In the bottom of a solvent rinse sink, a wafer carrier has to stand level while liquid drains away beneath it. Design the stand; 40 a year.

The sink is 431 x 421 mm inside. Across the 431 mm its floor is flat for the middle 70 mm, then rises at 5 degrees to both walls. At the centre a strainer's knurled nut stands 9.2 mm above the floor and must stay clear.

The carrier is 143 mm long and weighs up to 2 kg loaded; it may be set down anywhere. The stand is lifted out by a gloved hand for cleaning, with no tools, and must drop back in without being aligned. It is wetted by acetone, isopropanol and NMP.

The sloping floor can do the levelling. A flat plate 414 mm wide rests with its two edges on the slopes, 15 mm above the gutter, so it needs no legs and clears the strainer's nut by almost 6 mm. At 414 × 404 mm it has 8.5 mm of space all round and drops in freely.

Sixty-four slots, 85 × 8 mm, let the liquid through; the 17 mm lands between them carry the carrier. Two slots are widened to 25 mm holes, 75 mm apart, for gloved fingers.

The weakest line runs through a row of slots, where four slots leave 64 mm of metal. With 20 N in the middle, 2 mm plate sees (20 × 414 / 4) / (64 × 2² / 6) = 49 MPa. Near a free edge it may see twice that, still below yield, so 2 mm 316L is enough.

The grid is laser cut flat, with no welds or folds to trap solvent, and electropolished.

The part in CadQuery (millimetres):

```python
"""Sink grid."""

import cadquery as cq

PLATE = 2
CORNER_R = 5
GRIP_D = 25
SINK = (434, 424)
GRID_GAP, GRID_SLOT, GRID_PITCH = 10, (85, 8), (25, 95)
size = SINK

width, length = size[0] - 2 * GRID_GAP, size[1] - 2 * GRID_GAP
grip_x = 3 * GRID_PITCH[0] / 2

result = (
    cq.Workplane("XY")
    .box(width, length, PLATE, centered=(True, True, False))
    .edges("|Z")
    .fillet(CORNER_R)
    .faces(">Z")
    .workplane(origin=(0, 0, 0))
    .rarray(*GRID_PITCH, width // GRID_PITCH[0], length // GRID_PITCH[1])
    .slot2D(*GRID_SLOT, angle=90)
    .cutThruAll()
    .faces(">Z")
    .workplane(origin=(0, 0, 0))
    .pushPoints([(-grip_x, -GRIP_D), (grip_x, -GRIP_D)])
    .hole(GRIP_D)
)
```
